We need the bearing liner between a hardened Ø16 steel ball and the aluminium socket that rides on it, at the end of a robot's rod.

From the ball's middle, the socket has a Ø20 bore that is open in front and ends at a flat floor 7 mm behind, with a Ø12 window in the floor. The bore's front edge lies 2.5 mm before the middle. The ball has a small flat at its tip, 7.75 mm behind the middle.

Springs press the socket onto the ball with about 100 N. The rod pulls and pushes crosswise with up to 300 N, and this must not wedge the socket off the ball. The ball must lift out by hand when the springs are off. The joint swings at 90 picks a minute over two shifts, with no greasing. 2,400 a year.

Running dry on hardened steel points to acetal. Crosswise, the ball bears on about 92 mm² of cup, so 300 N gives 3.3 MPa, which is modest for it.

The cup wraps exactly half the ball, then runs on straight for 2.5 mm to the socket's edge. If it stopped at the middle, a small lift would put the crosswise force on a sloping rim and push the socket off. The straight part lets the ball out freely.

Outside it is Ø20.1 for a press fit in the Ø20 bore. Pressing closes the inside by about 0.1 mm, so I turn that to 16.16 mm and some 0.06 mm of play remains. The wall is about 2 mm at the middle.

The ball's tip reaches further back than the floor, so the cup has a Ø9 hole there. Its front edge is chamfered to guide the ball in.

CAD program (build123d, mm):

```python
"""Ball cup. The ball's middle is the origin; the cup lies toward +Z."""

from build123d import *

LEAD_IN = 0.5
BALL = 16
CUP_D, CUP_DEPTH, CUP_HOLE, CUP_PLAY, CUP_PRESS = 20, 7, 9, 0.16, 0.1  # pressing takes up 0.1 of the play, and the ball keeps the cup in
CUP_SKIRT = 2.5  # cup and socket run on straight past the ball's middle, so that the rod's force can't wedge them off


def half_section(points):
    """A closed outline of (radius, z) points, to be revolved about Z."""
    return Face(Wire.make_polygon([(r, 0, z) for r, z in points]))


r, ball = (CUP_D + CUP_PRESS) / 2, (BALL + CUP_PLAY) / 2
with BuildPart() as cup:
    revolve(half_section([(CUP_HOLE / 2, 0), (ball, 0), (ball, LEAD_IN - CUP_SKIRT), (ball + LEAD_IN, -CUP_SKIRT), (r, -CUP_SKIRT), (r, CUP_DEPTH - LEAD_IN),
                          (r - LEAD_IN, CUP_DEPTH), (CUP_HOLE / 2, CUP_DEPTH)]), Axis.Z)
    Sphere(ball, arc_size1=0, align=None, mode=Mode.SUBTRACT)

result = cup.part
```
